Two AAA cells lie side by side in the plastic holder of a battery toy. I need the contact for one cell end, with a place to solder a lead. It sits on the holder's end wall, 1.6 to 1.8 mm thick.

Heights count from the wall's lower edge, inside a notch 4.4 mm wide:
- cell axis +2.9
- roof from +8.2 to +9.6, with a slot 2.6 mm wide just outside the wall
- gearbox above at +11.6
- a ledge below at -0.7

At the plus end the cell's pip, 3.8 mm across and at least 0.8 high, must touch between two shoulders 4.6 mm apart that stand 0.8 mm proud of the wall. At the minus end a 4.2 mm coil spring is soldered on. The cell presses with about 5 N. Current is 0.45 A, at worst 2.5 A. It is used indoors. We need 600,000 a year.

One piece has to reach from the cell, round the wall's lower edge, to a solder point above the roof. A U of strip does that without a fastener.

I stamp and bend it from 0.2 mm phosphor bronze, nickel plated so that it solders and does not tarnish. The inner bend radius is 0.4 mm, twice the thickness. The legs stand 1.85 mm apart and straddle the wall, which takes the cell's 5 N.

The plate is 4.2 mm wide, for the 4.4 mm notch and the 4.6 mm between the shoulders. It ends 6 mm above the wall's edge, so the whole pip meets it. At 0.2 mm it leaves the shoulders nearly 0.6 mm proud, less than the pip's 0.8.

The outer leg narrows to 2.4 mm just under the roof and passes through the slot. Its shoulders stop against the roof, and the ledge holds it from below. The tag stands 1.4 mm above the roof for the lead.

The model, in CadQuery:

```python
"""Cell contact. z = 0 is the inside bottom of the U, 0.4 mm below the wall's lower edge; x = 0 is the wall's inner face, and x points out of the holder.
BAY_ROOF, CONTACT_Z, CONTACT_TOP and TAG_TOP are heights in the whole toy, where the wall's lower edge is at 51.4."""

import cadquery as cq


BAY_WALL = 1.5
BAY_ROOF = (59.6, 61)
CONTACT_T, CONTACT_R, CONTACT_W, TAG_W = 0.2, 0.4, 4.2, 2.4
CONTACT_Z = 51
CONTACT_TOP = 57.4
TAG_TOP = 62.4

CONTACT_SPAN = BAY_WALL + 0.35  # between the legs of a contact, which straddles the bay's end wall


def contact_strip(width):
    """A contact seen from the side, about the bay's inner face and the bottom of its U: tag, U and plate."""
    r = CONTACT_R + CONTACT_T
    return (
        cq.Workplane("XZ")
        .moveTo(-CONTACT_T, CONTACT_TOP - CONTACT_Z)
        .lineTo(-CONTACT_T, CONTACT_R)
        .tangentArcPoint((r, -r))
        .lineTo(CONTACT_SPAN - CONTACT_R, -CONTACT_T)
        .tangentArcPoint((r, r))
        .lineTo(CONTACT_SPAN + CONTACT_T, TAG_TOP - CONTACT_Z)
        .lineTo(CONTACT_SPAN, TAG_TOP - CONTACT_Z)
        .lineTo(CONTACT_SPAN, CONTACT_R)
        .tangentArcPoint((-CONTACT_R, -CONTACT_R))
        .lineTo(CONTACT_R, 0)
        .tangentArcPoint((-CONTACT_R, CONTACT_R))
        .lineTo(0, CONTACT_TOP - CONTACT_Z)
        .close()
        .extrude(width / 2, both=True)
    )


TAG_FROM = BAY_ROOF[0] - CONTACT_Z - 0.3

tag_sides = (
    cq.Workplane("XY", origin=(CONTACT_SPAN, 0, TAG_FROM + 5))
    .pushPoints([(0, s * (TAG_W / 2 + 2)) for s in (-1, 1)])
    .box(2, 4, 10)
)

result = contact_strip(CONTACT_W).cut(tag_sides)
```
